- Front of a bench chiller: shows level and temperature, keeps fingers and spills off mains parts.
- Datum: x from its face, y left from the middle, z from the bench.
- Flush with a 225 wide cover, z 20 to 372. Steel wall at x 30: M4 nuts at (y, z) (-80, 274), (±95, 40), screw hole at (90, 355).
- Steel floor, 213 wide, z 20 to 21.5: reaches forward to x 4 and closes the panel's foot.
- Keypad film 97×39×0.5 at (-40.5, 330.5). Under it: pane 43×22×1 at (-15.5, 335.5); 9 mm keys at z 319.5, y -3, -18.5, -34, -80; 3 mm lamps at y -40.5, z 329.5, 335.5, 341.5.
- Controller board at x 10: screws (9, 351), (-91, 351), (-19, 308), (-80, 308).
- Rocker switch 19×12.7 at (-80, 205). Its wires pass through a 29 mm grommet in the steel wall behind it.
- Sight glass, 8 mm, at x 12, y 62, z 203 to 371; drawn upward from under a 12 mm plug.
- Gauge block: y 45 to 79, z 186 to 213.
- Air grille 176×164 at z 109: M3 at y ±82, z 54, 164. It comes off to clean the fins and to drain the tank.
- 2,000 yearly.

Glass, keypad, switch, board and grille all need seats at different depths. One injection moulding gives them all, where a folded sheet would need added brackets. It is flame-retardant ABS, because mains parts sit behind it.

The face is 3 mm thick. Top and sides thin from 3.3 mm near the face to 2.2 at the back, with 3° of draft inside, so the part leaves the core easily. The foot is open, and the mould halves shut there.

The sight glass stands in a trough 18 mm deep that narrows from 24 to 13 mm. The front of the glass is 8 mm behind the face, out of the way of knocks, and can still be read from the side.

The keypad recess is 0.5 mm deep, so the film ends flush. The board screws to four posts that end at x 10. Three M4 screws sit at the bottom of 27 mm wells, which take plugs.

The 12 mm hole above the glass runs across the mould's opening direction, so it is drilled afterwards instead of needing a slide.

The grille comes off, and the switch's live tabs stand about 18 mm above the edge of the 152 mm air opening, where a finger would reach them. So the back of the face has a square collar round the switch, 2 mm thick at the root. It is 32 mm inside, to pass over the grommet, and ends 0.5 mm short of the steel wall, which leaves no way in for a finger. Its lower wall stands on the thin ledge behind the grille's rim, which hides any sink mark there.

CAD program (build123d, mm):

```python
"""Front panel."""

from math import radians, tan
from build123d import *

UP = (0, 0, 1)
FORE = (-1, 0, 0)
AFT = (1, 0, 0)
SIDES = (-1, 1)
ON = (Align.CENTER, Align.CENTER, Align.MIN)
CUT = Mode.SUBTRACT
HALF = 112.5
FLOOR = 20
TOP = 372
FRONT = 30
SHEET = 1.5
DECK = FLOOR + SHEET
WALL, DRAFT = 3, 0.6
LIP, SHUT_OFF = 2.2, 3  # thickness at the back and inner draft of top and sides
KEYPAD, KEYPAD_SIZE, FILM = (-40.5, 330.5), (97, 39), 0.25
WINDOW = (-15.5, 335.5)
DIGIT_ROOM, FILTER_SIZE, PANE = (41, 20), (43, 22), 1
LAMPS = [(-40.5, WINDOW[1] - i * 6) for i in (-1, 0, 1)]
KEYS = [(y, 319.5) for y in (-3, -18.5, -34, -80)]
KEY_D = 10
WELLS = [(-80, 274), (-95, 40), (95, 40)]  # (y, z) of the three screw wells
BOSS = (90, 355)
GLASS_X = 12
GLASS_Y = 62
GLASS_D = 8
TROUGH_W = 24
TROUGH_TOP = 350
TROUGH_FOOT = 213
PLUG_HOLE = 12
BLOCK = (25, 34, 27)
GRILLE_Z = 109
GRILLE_SIZE = (176, 164)
INTAKE = 152
GRILLE_SCREWS = [(a * 82, b * 55) for a in SIDES for b in SIDES]
SWITCH = (-80, 205)
COLLAR, COLLAR_T, COLLAR_GAP = 32, 2, 0.5  # inside and thickness at the root, and gap to the steel wall: keeps fingers off the switch's tabs
CONTROLLER_X = 10
CONTROLLER_HOLES = [(9, 351), (-91, 351), (-19, 308), (-80, 308)]


def at(point, way=UP):
    """The place of a round piece whose z points along way."""
    return Location(Plane(point, z_dir=way))


def turned(*outline):
    """An outline of (r, z), revolved about z."""
    with BuildPart() as body:
        with BuildSketch(Plane.XZ):
            with BuildLine():
                Polyline(*outline, close=True)
            make_face()
        revolve()
    return body.part


def front_form():
    """The front panel's outside, with all that is sunk into it from the front."""
    with BuildPart() as form:
        with BuildSketch(Plane.YZ.offset(FRONT)), Locations((0, (TOP + FLOOR) / 2)):
            RectangleRounded(2 * HALF, TOP - FLOOR, 2.5)
        extrude(amount=-FRONT, taper=DRAFT)
        fillet(form.edges().group_by(Axis.X)[0], 1.2)
        add(trough(0), mode=CUT)
        with BuildSketch(Plane.YZ):
            with Locations(WINDOW):
                Rectangle(*DIGIT_ROOM)
            with Locations(*KEYS):
                Circle(KEY_D / 2)
            with Locations(*LAMPS):
                Circle(1.7)
            with Locations(SWITCH):
                Rectangle(19.3, 12.9)
            with Locations((0, GRILLE_Z)):
                RectangleRounded(INTAKE, INTAKE, 3)
        extrude(amount=WALL, mode=CUT)
        for middle, size, r, depth in ((KEYPAD, KEYPAD_SIZE, 5.2, 2 * FILM), (WINDOW, FILTER_SIZE, 0.3, 2 * FILM + PANE),
                                       ((0, GRILLE_Z), GRILLE_SIZE, 5.2, WALL / 2)):
            with BuildSketch(Plane.YZ), Locations(middle):
                RectangleRounded(size[0] + 0.5, size[1] + 0.5, r)
            extrude(amount=depth, mode=CUT)
        with Locations(*[at((0, y, GRILLE_Z + z), FORE) for y, z in GRILLE_SCREWS]):
            Hole(2, 7)
        with Locations(*[at((0, *p), AFT) for p in WELLS]):
            add(turned((0, 0), (4.75, 0), (4.4, FRONT - WALL), (2.5, FRONT - WALL), (2.4, FRONT), (0, FRONT)), mode=CUT)
    return form.part


def trough(wall):
    """The sight glass's trough, grown by wall."""
    length, middle = TROUGH_TOP - TROUGH_FOOT + 2 * wall, (GLASS_Y, (TROUGH_TOP + TROUGH_FOOT) / 2)
    with BuildPart() as groove:
        with BuildSketch(Plane.YZ), Locations(middle):
            Rectangle(TROUGH_W + 2 * wall, length)
        with BuildSketch(Plane.YZ.offset(GLASS_X + 6 + wall)), Locations(middle):
            Rectangle(13 + 1.4 * wall, length - 2)
        loft(ruled=True)
        fillet(groove.edges().filter_by(Axis.Z).group_by(Axis.X)[-1], 2 + wall)
        if wall:
            fillet(groove.edges().filter_by(Axis.Z, reverse=True).filter_by_position(Axis.X, 1, FRONT), wall / 2)
    return groove.part


def front_room():
    """The room behind the front panel. It runs out through the open foot, where the mould's halves shut on its taper."""
    depth = FRONT - WALL
    foot = FLOOR - depth * tan(radians(SHUT_OFF))
    with BuildPart() as room:
        with BuildSketch(Plane.YZ.offset(FRONT)), Locations((0, foot)):
            Rectangle(2 * (HALF - LIP), TOP - LIP - foot, align=(Align.CENTER, Align.MIN))
        extrude(amount=-depth)
        draft(room.faces().filter_by(Axis.X, reverse=True), -Plane.YZ.offset(FRONT), SHUT_OFF)
        fillet(room.edges().filter_by(lambda edge: edge.center().X < depth and edge.center().Z > DECK), WALL / 2)
    return room.part


def front_moulding():
    with BuildPart() as hollow:
        add(front_room())
        add(trough(WALL), mode=CUT)
        with Locations(*[at((0, *p), AFT) for p in WELLS]):
            Cone(7.3, 6.9, FRONT, align=ON, mode=CUT)
        with Locations(at((0, *BOSS), AFT)):
            add(turned((1.4, 0), (4.5, 0), (4.2, FRONT), (1.7, FRONT)), mode=CUT)
        with Locations(*[at((0, *p), AFT) for p in CONTROLLER_HOLES]):
            add(turned((1.15, 0), (3.15, 0), (3, CONTROLLER_X), (1.15, CONTROLLER_X)), mode=CUT)
        with Locations(*[at((0, y, GRILLE_Z + z), AFT) for y, z in GRILLE_SCREWS]):
            Cone(4.2, 4, 9, align=ON, mode=CUT)
        *bosses, groove = hollow.faces().group_by(Axis.X)[0].sort_by(SortBy.AREA)[-1].inner_wires().sort_by(SortBy.LENGTH)  # their roots
        fillet(groove.edges(), WALL / 2)
        fillet([boss.edge() for boss in bosses], WALL / 4)
        for x, z, width in ((GLASS_X - GLASS_D / 2 - 1.5, TROUGH_TOP + 1, GLASS_D + 3), (WALL, TROUGH_FOOT - 2, BLOCK[1])):  # the glass's way through
            with BuildSketch(Plane.YZ.offset(x)), Locations((GLASS_Y, z)):
                Rectangle(width, 6)
            extrude(amount=20, taper=-1)
        for size, end, taper, mode in ((COLLAR + 2 * COLLAR_T, FRONT - COLLAR_GAP, DRAFT, CUT), (COLLAR, FRONT, -DRAFT, Mode.ADD)):  # the switch's collar
            with BuildSketch(Plane.YZ.offset(WALL)), Locations(SWITCH):
                Rectangle(size, size)
            extrude(amount=end - WALL, taper=taper, mode=mode)
    with BuildPart() as panel:
        add(front_form())
        add(hollow.part, mode=CUT)
    return panel.part


with BuildPart() as panel:
    add(front_moulding())
    with Locations((GLASS_X, GLASS_Y, TOP)):
        Hole(PLUG_HOLE / 2, 2 * WALL)

result = panel.part
```
